Exhaust from a vacuum pump leaves through a valve whose light cap shuts at standstill. Design the valve's fixed part. Heights in mm from the port's spot face.

- Port: female G3/8, 11.5 deep, spot face 23. A rubber ring, 17 × 21 × 2, seals at about 1.7. Fitted by hand; a spanner may be needed to remove it.
- Cap: its skirt, 15.2 inside and 17.8 outside, shuts on a flat seat at 17.5. Felt under the cap reaches down to 20.9 and mustn't touch.
- Cap's pin: 3 in diameter, on the axis, guided between 4 and 12. Its 4.8 spring pushes up against a face at 4; a 3.8 shoulder meets the same face after 4 of lift.
- Flow: 0.0027 m³/s at about 115 °C by estimate, with carbon dust.
- Room: 23 in diameter up to 5 high, 40 above.
- 10,000 a year.

Thread, seat and pin guide must lie on one axis, so they are one moulding. Glass-filled PA6 should keep its shape at 115 °C; a heat run must confirm it.

- **Guide.** Three spokes, 1.4 mm thick, carry a hub with a 3.2 mm hole, 8 mm long. Play of 0.2 mm over that length lets the cap tilt by only 1.4°. The hub's underside, at 4 mm, takes both spring and lift stop.
- **Air.** The nose bore is 10.6 mm where it meets the spokes. About 53 mm² stays free there, so the air passes at 0.0027 / 0.000053 = 51 m/s. Above, the room widens to 15.6 mm.
- **Mould.** The bore steps out at the spokes' underside, so one core draws down and one up. Both have draft, except at the pin's hole.
- **Seat.** It is flat from 15.6 mm outward, which gives the skirt 1.1 mm of contact.
- **Outside.** The shoulder at 1.7 mm squeezes the rubber by 0.3 mm. A hexagon, 25 mm across flats, gives grip and ends at 20.8 mm, just below the felt.

The model, in CadQuery:

```python
"""Blow-off body."""

import math

import cadquery as cq

G38 = 16.662
BARREL_D, BARREL_H, CROWN_AF, CROWN_D, CROWN_H = 21, 15, 25, 28, 20.8
BLOW_SHOULDER = 1.7
BLOW_NOSE = 9
BLOW_BORE = 10.6
BLOW_ROOM = 15.6
BLOW_SEAT = 17.5
CROWN_BORE = 21.4
SPIDER_Z = 4
SPIDER_T = 8
SPIDER_HUB = 5.6
SPOKE_T = 1.4
PIN_D = 3
PIN_PLAY = 0.2


def turn(*profile):
    """Revolves (radius, z) points about z."""
    return cq.Workplane("XZ").polyline(profile).close().revolve(360, (0, 0, 0), (0, 1, 0))


def hexagon(across, z, height, taper=0):
    flats = cq.Workplane("XY", origin=(0, 0, z)).polygon(6, across / math.cos(math.radians(30)))
    return flats.extrude(height, taper=taper)


crown = turn((0, BARREL_H), (CROWN_D / 2, BARREL_H), (CROWN_D / 2 - 0.1, CROWN_H), (0, CROWN_H))
crown = crown.intersect(hexagon(CROWN_AF, BARREL_H, CROWN_H, taper=1))
barrel = turn((0, -BLOW_NOSE), (G38 / 2 - 0.8, -BLOW_NOSE), (G38 / 2, 0.8 - BLOW_NOSE), (G38 / 2, BLOW_SHOULDER),
              (BARREL_D / 2 - 0.2, BLOW_SHOULDER), (BARREL_D / 2, BARREL_H), (0, BARREL_H))

bore = turn((0, -BLOW_NOSE), (BLOW_BORE / 2 + 0.15, -BLOW_NOSE), (BLOW_BORE / 2, SPIDER_Z), (0, SPIDER_Z))
room = turn((0, SPIDER_Z), (BLOW_ROOM / 2 - 0.15, SPIDER_Z), (BLOW_ROOM / 2, BLOW_SEAT), (0, BLOW_SEAT))
room = room.faces("<Z").edges().fillet(0.8)
seat = turn((0, BLOW_SEAT), (CROWN_BORE / 2 - 0.1, BLOW_SEAT), (CROWN_BORE / 2, CROWN_H), (0, CROWN_H))
seat = seat.faces("<Z").edges().fillet(0.5)

body = crown.union(barrel).cut(bore).cut(room).cut(seat)

# three spokes carry the guide of the cap's pin
spoke_length = BLOW_ROOM / 2 + 1
outline = (
    cq.Sketch()
    .circle(SPIDER_HUB / 2)
    .parray(spoke_length / 2, 0, 360, 3)
    .rect(spoke_length, SPOKE_T)
    .reset()
    .clean()
)
spider = cq.Workplane("XY", origin=(0, 0, SPIDER_Z)).placeSketch(outline).extrude(SPIDER_T, taper=0.75)
spider = spider.faces(">Z").workplane(origin=(0, 0, 0)).hole(PIN_D + PIN_PLAY)

result = body.union(spider)
```
